Please design the plate on which both axes of a plate washer are built before they go into the housing. Datum: x from the instrument's middle, y from its front, z from the base's top, in mm. Room: x −175 to 165, y 194 to 286, less a valve shelf's foot that stands on the base at x −58 to −42 from y 258 back, and three 7 mm screwdriver holes in the base, at −144/274, −132/286 and −63/280, which stay open.

It carries, the first three on z 5:
- a guide rail, 12 wide and 220 long, middle −4/205, with nine M3 holes at 25
- an idler post, 24 x 10, at −125/240, two M4 14 apart in x
- the lift column, 10 x 32, at 30.5/264, two M4 18 apart in y
- a motor bracket, M4 at 123/219 and 147/219
- an optical switch, M3 at 94/232.5 and 94/251.5

M4 screws come up through the base at −130/203, 140/203, −70/244 and 60/244.

Worst load: a stalled lift pulls the column up with 140 N, acting at x 5, y 42. The belt pulls up to 63 N. Occasional buffer leaks. 400 a year.

Rail and column must stay true to each other whatever the sheet base does, so one stiff piece carries both. It is 6 mm aluminium 6061-T6, milled and anodised, with the threads cut in the plate.

Three grooves 1 deep, each with 0.1 of play across, locate rail, post and column and bring them to z 5. They run on past the pieces, so a round cutter leaves no corner in the way.

The column sets the strength. The stall tips it about its rear edge at y 280: 140 N × 238 mm = 33 N m. Its screws lie 25 and 7 mm ahead of that edge, so the front one takes 33,300 × 25 / (25² + 7²), about 1.2 kN. The load's sideways offset of 25.5 mm adds about 0.4 kN, and an M4 bears both. Both are countersunk from below, as the plate lies flat on the base, and 2.75 mm of metal stays over each countersink.

The plate itself ends at y 256. Only a tab 28 wide runs back to y 283 under the column.

The model, in CadQuery:

```python
"""Drive plate. Both axes are built on it; three shallow grooves locate rail, idler post and column."""

import cadquery as cq

CLEAR = {2.5: 2.9, 3: 3.4, 4: 4.5, 5: 5.5}
SINK = {d: 2.24 * d + 0.04 for d in CLEAR}  # for ISO 10642 heads
SEAT_PLAY = 0.1
PLATE_T, SEAT = 6, 1
PLATE_X, PLATE_Y = (-142, 160), (195, 256)
MGN12 = dict(rail=(12, 8), cbore=4.5, block=(27, 45.4, 13), under=3, holes=(20, 20), deep=3.5)
MGN15 = dict(rail=(15, 10), cbore=4.5, block=(32, 58.8, 16), under=4, holes=(25, 25), deep=4)
RAIL_X = -4
RAIL_Y = 205
RAIL_LENGTH = 220
RAIL_HOLES = [25 * k for k in range(-4, 5)]
BELT_Y = 229
BELT_PITCH = 2
BELT_LENGTH = 560
PULLEY_TEETH = 20
PULLEY_X = 135
IDLER_X = PULLEY_X - (BELT_LENGTH - PULLEY_TEETH * BELT_PITCH) / 2
BRACKET_SCREWS = [(PULLEY_X + side * 12, 219) for side in (-1, 1)]
IDLER_W, POST, POST_SCREWS = 10, (24, 10, 33), 14
POST_Y = BELT_Y + IDLER_W / 2 + 1 + POST[1] / 2
OPTO_HOLES = 19
OPTO_AT = (94, 242)
HOLDER_X = 5
SLIDER_W = 14
CHANNEL_DEPTH = 1.5
LIFT_Y = 264
LIFT_RAIL_X = HOLDER_X + SLIDER_W / 2 - CHANNEL_DEPTH + MGN15["block"][2]
COLUMN = (10, 32)
COLUMN_SCREWS = 18
COLUMN_X = LIFT_RAIL_X - SEAT + COLUMN[0] / 2
PLATE_SCREWS = [(-130, 203), (140, 203), (-70, 244), (60, 244)]


def grid(centre, across, along):
    """The corners of a rectangle of holes; a size of 0 gives a pair."""
    return sorted({(centre[0] + i * across / 2, centre[1] + j * along / 2) for i in (-1, 1) for j in (-1, 1)})


PLATE_HOLES = dict(rail=[(RAIL_X + x, RAIL_Y) for x in RAIL_HOLES[1:-1]], stop=[(RAIL_X + RAIL_HOLES[end], RAIL_Y) for end in (0, -1)],
                   opto=grid(OPTO_AT, 0, OPTO_HOLES), post=grid((IDLER_X, POST_Y), POST_SCREWS, 0), column=grid((COLUMN_X, LIFT_Y), 0, COLUMN_SCREWS))

tab = (
    cq.Workplane("XY", origin=(COLUMN_X, PLATE_Y[1], 0))
    .rect(28, 2 * (LIFT_Y + COLUMN[1] / 2 + 3 - PLATE_Y[1]))
    .extrude(PLATE_T)
)
plate = (
    cq.Workplane("XY", origin=(PLATE_X[0], PLATE_Y[0], 0))
    .rect(PLATE_X[1] - PLATE_X[0], PLATE_Y[1] - PLATE_Y[0], centered=False)
    .extrude(PLATE_T)
    .union(tab)
    .edges("|Z")
    .fillet(6)
)

for at, size in (((RAIL_X, RAIL_Y), (RAIL_LENGTH + 10, MGN12["rail"][0] + SEAT_PLAY)), ((IDLER_X, POST_Y), (POST[0] + 20, POST[1] + SEAT_PLAY)),
                 ((COLUMN_X, LIFT_Y), (COLUMN[0] + SEAT_PLAY, COLUMN[1] + 20))):
    groove = cq.Workplane("XY", origin=(*at, PLATE_T - SEAT)).rect(*size).extrude(SEAT).edges("|Z").fillet(3.5)
    plate = plate.cut(groove)

plate = (
    plate.faces(">Z")
    .workplane(origin=(0, 0, 0))
    .pushPoints(PLATE_HOLES["rail"] + PLATE_HOLES["stop"] + PLATE_HOLES["opto"])
    .hole(3)
    .pushPoints(PLATE_SCREWS + BRACKET_SCREWS)
    .hole(4)
)

# seen from below, y runs the other way
plate = (
    plate.faces("<Z")
    .workplane(origin=(0, 0, 0))
    .pushPoints([(x, -y) for x, y in PLATE_HOLES["post"] + PLATE_HOLES["column"]])
    .cskHole(CLEAR[4], SINK[4], 90)
)

result = plate
```
